Under a mower's deck a V-belt runs from the engine to an alternator, directly above the spinning blades. Keep grass and stones off it.

Datum: the deck's underside, on the crankshaft axis. The engine pulley is 104 mm across. The alternator pulley, 67 across, lies 215 mm forward and can move 14 mm further forward; its shaft reaches 45 mm down. Blade hardware passes 55.7 mm down. A turning sleeve of 40 mm diameter comes down round the crankshaft. It ends in an 88 mm flange, 61 mm down, that carries the blades; one bolt in the shaft's end holds it.

A plate 4.8 mm thick is welded under the deck and reaches 92 mm ahead of the axis and 92 behind. Engine bolts with 18 mm flanges sit under it, 72 mm to each side and 72 ahead and behind. M6 nuts in the deck wait 289 mm forward and 115 behind, each pair 70 apart.

It must come off with a spanner for belt changes. Yearly need: 400.

The room is shallow: the alternator's shaft ends at 45 mm and the blades' hardware passes at 55.7. A floor 50 mm down, in 1.52 mm sheet, leaves 3.5 mm above and 5.7 below. DC01 folds cleanly at that gauge, so one laser-cut blank makes the whole trough.

Two ends fold up and out into feet, which take four M6 bolts. The rear end stands 100 mm behind the crankshaft, so that its foot lands on bare deck beyond the welded plate. The front end keeps about 10 mm from the alternator pulley at its furthest.

The trough is 122 mm wide. That passes between the flanges of the engine bolts with 1.8 mm on each side, and leaves 7.5 mm beside the large pulley. The sides fold up from the floor and stop 1.5 mm under the plate, so that the feet seat first. Ahead of the plate, though, sides of that height leave a slit of 6.3 mm under the deck, 179 mm long on each side, which lets in clippings and small stones. So they stand 4.8 mm higher from 97 mm ahead of the crankshaft to the front end, which leaves 1.5 mm there too. A notch 5 mm long stays at each edge of the plate, to clear its weld. A 48 mm hole gives the sleeve 4 mm all round. The sleeve's flange doesn't pass it, so for a belt change switch off the mower's power, as its electric starter can turn the blades even without a spark, pull the spark plug's cap, take off sleeve and blades by their one bolt, and then the shield.

CAD program (build123d, mm):

```python
"""Belt shield. Its feet lie under the deck on z = 0; the front is toward -y, and the crankshaft's axis stands at y = 60."""

from build123d import *

SKIN_T = 1.52
PLATE_T = 4.76
CLEAR = {3: 3.4, 4: 4.5, 5: 5.5, 6: 6.6, 8: 9, 10: 11}  # clearance holes, by thread
CRANK_Y = 60
PLATE_FRONT, WELD_NOTCH = CRANK_Y - 92, 5  # front edge of the welded plate, and the room for its weld
SHIELD_Y, SHIELD_W, SHIELD_H, SHIELD_FOOT, SHIELD_HOLE = (-214, 160), 122, 50, 26, 48
SHIELD_BOLTS = [(x, y) for x in (-35, 35) for y in (SHIELD_Y[0] - 15, SHIELD_Y[1] + 15)]


def folded(points, t):
    """Section of a folded sheet whose middle line runs through the points."""
    with BuildSketch() as section:
        with BuildLine():
            FilletPolyline(*points, radius=1.5 * t)
        trace(line_width=t)
    return section.sketch


def flange(plane, a, b, t, leg):
    """Folds a leg toward the plane's z from the edge a-b of a sheet that lies on the plane, to the left of that edge."""
    start, end = plane.from_local_coords(b), plane.from_local_coords(a)
    along = (end - start).normalized()
    section = folded([(-1, t / 2), (1.5 * t, t / 2), (1.5 * t, leg)], t)
    extrude(Plane(start, plane.z_dir.cross(along), along) * section, amount=(end - start).length, dir=along)


def pierce(plane, points, d, depth=8):
    """Holes through a wall that lies near the plane."""
    with Locations(*[plane * Pos(*p) for p in points]):
        Cylinder(d / 2, 2 * depth, mode=Mode.SUBTRACT)


t, bend = SKIN_T, 2 * SKIN_T
(y0, y1), x, floor = SHIELD_Y, SHIELD_W / 2 - bend, t / 2 - SHIELD_H
with BuildPart() as shield:
    hat = folded([(y0 - SHIELD_FOOT, -t / 2), (y0 + t / 2, -t / 2), (y0 + t / 2, floor), (y1 - t / 2, floor), (y1 - t / 2, -t / 2), (y1 + SHIELD_FOOT, -t / 2)], t)
    extrude(Plane.YZ * hat, amount=x, both=True)
    for a, b in (((x, y0 + bend), (x, y1 - bend)), ((-x, y1 - bend), (-x, y0 + bend))):
        flange(Plane.XY.offset(-SHIELD_H), a, b, t, SHIELD_H - PLATE_T - 1.5)  # sides stop under the welded plate
    front, rear = y0 + bend, PLATE_FRONT - WELD_NOTCH
    with Locations(*[(s * (SHIELD_W - t) / 2, (front + rear) / 2, -1.5) for s in (-1, 1)]):
        Box(t, rear - front, PLATE_T, align=(Align.CENTER, Align.CENTER, Align.MAX))  # ahead of the plate the sides reach up to the deck
    pierce(Plane.XY.offset(-SHIELD_H), [(0, CRANK_Y)], SHIELD_HOLE)
    pierce(Plane.XY, SHIELD_BOLTS, CLEAR[6])

result = shield.part
```
